This is the outer shell of a toy robot's left arm. Datum: the shoulder's axis, at the plane where the inner half meets it.

- Outline shared with the inner half: a shoulder barrel 25 mm across, and a forearm up to 24.6 mm across whose axis runs 13.5 mm below the shoulder's.
- The barrel may reach 12 mm outward.
- Hand: flange 21.6 mm across and 1.2 thick, from 42.3 mm ahead; neck 20 mm; side notch 2.3 mm wide. It must not turn.
- A 3 mm lamp shines into the hand from behind, fed by two wires along the arm.
- Inner half: one 2.3 x 8 screw, 28 mm ahead and 16.5 below.
- Shoulder: a 2.3 x 25 screw on the axis, from the body side. Its head bears 27.3 mm inboard, and the inner half supports this part from 9.8 mm inboard.
- A child may pull the arm with 67 N.
- 200,000 a year.

The shoulder screw is what keeps the arm on the toy, so it threads into this half. A boss on the shoulder's axis reaches 9.8 mm past the joint, to the inner half's support. The screw enters it by 7.5 mm, of which about 5.5 is full thread behind the point: 67/(3.14 x 2.3 x 5.5) = 1.7 MPa of shear, which is little for ABS.

The rest is a moulded shell with a 1.3 mm wall. It draws sideways, square to the joint, and both bosses run the same way with tapered pilots and lead-ins. The second boss takes the short screw in the forearm.

At the wrist a groove holds half of the hand's flange, and the other half closes over it. A 2 mm key enters the notch and stops the hand turning. Just behind the groove a thin bulkhead with half of a 3.1 mm hole holds the lamp.

The barrel reaches 10 mm outward. A ring groove, 0.3 mm deep, marks its end.

The model, in OpenSCAD:

```openscad
// Arm outer left.

$fn = 96;
eps = 0.01;

SKIN = 1.3;
SCREW_PILOT = 1.85;
BOSS_D = 4.6;
SHOULDER_X = 44.6;
BARREL_R = 12.5;
BARREL_L = 20;
FOREARM_DROP = 13.5;
UPPER_ARM_D = 9.5;
FOREARM = [[12, 6.3], [20, 9.7], [30, 11.8], [38, 12.3], [45, 12.1]];  // ahead of the shoulder, radius
HAND_R = 10;
HAND_FLANGE = 10.8;
ARM_SCREW = [28, -16.5];  // ahead of and above the shoulder
AXLE_SEAT = 34.8;
WRIST = FOREARM[4][0];
HAND_SEAT = WRIST - 2.7;

function unit(v) = v / norm(v);

// The arc that rounds corner p between a and b, counterclockwise.
function rounded(a, p, b, r, steps = 6) =
    let (u = unit(a - p), v = unit(b - p),
         c = p + unit(u + v) * r / sin(acos(u * v) / 2),
         from = atan2(u[0], -u[1]),
         to = atan2(-v[0], v[1]))
    [for (i = [0:steps]) let (w = from + (to - from) * i / steps) c + r * [cos(w), sin(w)]];

// Slope at the first of four points, on the cubic through them all.
function end_slope(p, t) =
    let (a = (p[1] - p[0]) / (t[1] - t[0]),
         b = (p[2] - p[1]) / (t[2] - t[1]),
         c = (p[3] - p[2]) / (t[3] - t[2]),
         ab = (b - a) / (t[2] - t[0]),
         bc = (c - b) / (t[3] - t[1]),
         abc = (bc - ab) / (t[3] - t[0]))
    a + ab * (t[0] - t[1]) + abc * (t[0] - t[1]) * (t[0] - t[2]);

// A smooth cubic spline through five points.
function spline(p, steps = 8) =
    let (h = [for (i = [0:3]) norm(p[i + 1] - p[i])],
         t = [0, h[0], h[0] + h[1], h[0] + h[1] + h[2], h[0] + h[1] + h[2] + h[3]],
         s = [for (i = [0:3]) (p[i + 1] - p[i]) / h[i]],
         first = end_slope([p[0], p[1], p[2], p[3]], [t[0], t[1], t[2], t[3]]),
         last = end_slope([p[4], p[3], p[2], p[1]], [t[4], t[3], t[2], t[1]]),
         d1 = 2 * (h[0] + h[1]),
         d2 = 2 * (h[1] + h[2]),
         d3 = 2 * (h[2] + h[3]),
         b1 = 3 * (h[1] * s[0] + h[0] * s[1]) - h[1] * first,
         b2 = 3 * (h[2] * s[1] + h[1] * s[2]),
         b3 = 3 * (h[3] * s[2] + h[2] * s[3]) - h[2] * last,
         m2 = (b2 - h[2] * b1 / d1 - h[1] * b3 / d3)
            / (d2 - h[2] * h[0] / d1 - h[1] * h[3] / d3),
         m = [first, (b1 - h[0] * m2) / d1, m2, (b3 - h[3] * m2) / d3, last])
    concat([for (i = [0:3], j = [0:steps - 1])
        let (u = j / steps)
        (1 + 2 * u) * pow(1 - u, 2) * p[i] + u * pow(1 - u, 2) * h[i] * m[i]
            + u * u * (3 - 2 * u) * p[i + 1] + u * u * (u - 1) * h[i] * m[i + 1]],
        [p[4]]);

// A boss or hole along X that starts with diameter d and narrows (a negative draft widens it).
module peg(at, d, length, draft = 0.6) {
    translate(at) rotate([0, 90, 0])
        cylinder(r1 = d / 2, r2 = d / 2 - length * tan(draft), h = length);
}

module block(x0, x1, y0, y1, z0, z1) {
    translate([x0, y0, z0]) cube([x1 - x0, y1 - y0, z1 - z0]);
}

// A body of revolution about the forearm's axis from [radius, ahead] corners.
module turned(points) {
    translate([0, 0, -FOREARM_DROP]) rotate([90, 0, 0])
        rotate_extrude() polygon(points);
}

// The chamfer at the mouth of a hole of diameter d.
module lead_in(at, d, size = 0.3) {
    translate(at) rotate([0, 90, 0]) translate([0, 0, -eps])
        cylinder(r1 = d / 2 + size + eps, r2 = d / 2 - 0.1, h = size + 0.1 + eps);
}

module barrel(inset) {
    r = BARREL_R - inset;
    half = BARREL_L / 2 - inset;
    end = [half, 0];
    rim = [half, r - 3.6];
    shoulder = [half - 3.2, r - 0.35];
    crown = [0, r];
    outline = concat(
        [[-half, 0], end],
        rounded(end, rim, shoulder, 2.5),
        rounded(rim, shoulder, crown, 2.5),
        [crown, [-half + 1.6, r - 0.45], [-half, r - 2]]);
    rotate([0, 90, 0]) rotate_extrude()
        polygon([for (p = outline) [p[1], p[0]]]);
}

module forearm(inset) {
    points = [for (i = [0:4])
        [FOREARM[i][1] - inset + (i == 0 ? inset / 3 : 0),
         FOREARM[i][0] + (i == 0 ? inset : 0)]];
    w = points[0][0];
    top = points[0][1] - 2.5;
    dome_r = (w * w + 2.5 * 2.5) / (2 * 2.5);
    steps = 8;
    dome = [for (i = [0:steps - 1])
        let (a = asin(w / dome_r) * i / steps)
        [dome_r * sin(a), top + dome_r * (1 - cos(a))]];
    turned(concat(dome, spline(points), [[0, WRIST]]));
}

// Shoulder barrel, upper arm and forearm as one solid; the shoulder's axis is X and the forearm points to -Y.
module arm_body(inset = 0) {
    barrel(inset);
    forearm(inset);
    rotate([atan2(19, -FOREARM_DROP), 0, 0])
        cylinder(d = UPPER_ARM_D - 2 * inset, h = 22);
}

module room() {
    difference() {
        arm_body(SKIN);
        turned([[0, HAND_SEAT - 1.4], [2, HAND_SEAT - 1.4], [15, HAND_SEAT - 1.9], [15, 60], [0, 60]]);
    }
    turned([[0, HAND_SEAT - 2], [1.55, HAND_SEAT - 2], [1.55, HAND_SEAT - 0.4],
        [HAND_FLANGE + 0.15, HAND_SEAT - 0.05], [HAND_FLANGE + 0.15, HAND_SEAT + 1.3],
        [HAND_R + 0.15, HAND_SEAT + 1.4], [HAND_R + 0.15, WRIST + 1], [0, WRIST + 1]]);
}

// The left arm's outer half, with the groove for the hand and the bulkhead for its lamp.
module arm_half() {
    difference() {
        arm_body();
        room();
        block(-30, 0, -60, 30, -40, 30);
    }
    translate([HAND_R + 0.85, -HAND_SEAT - 0.6, -FOREARM_DROP])  // clocks the hand
        cube([1.1, 1.8, 2], center = true);
}

screw = [0, -ARM_SCREW[0], ARM_SCREW[1]];
axle = [AXLE_SEAT - SHOULDER_X, 0, 0];

module bosses() {
    intersection() {
        difference() {
            for (at = [screw, axle])
                peg(at, BOSS_D, 30, -0.6);
            for (hole = [[screw, 9], [axle, 17.5]]) {
                peg(hole[0], SCREW_PILOT + 0.1, hole[1], 0.55);
                lead_in(hole[0], SCREW_PILOT + 0.1);
            }
        }
        union() {
            arm_body(SKIN / 2);
            block(-20, 0, -5, 5, -5, 5);
        }
    }
}

difference() {
    union() {
        arm_half();
        bosses();
    }
    translate([BARREL_L / 2 - 0.3, 0, 0]) rotate([0, 90, 0])  // the ring on the shoulder's end
        linear_extrude(0.3 + eps) difference() {
            circle(6.5);
            circle(5.3);
        }
}
```
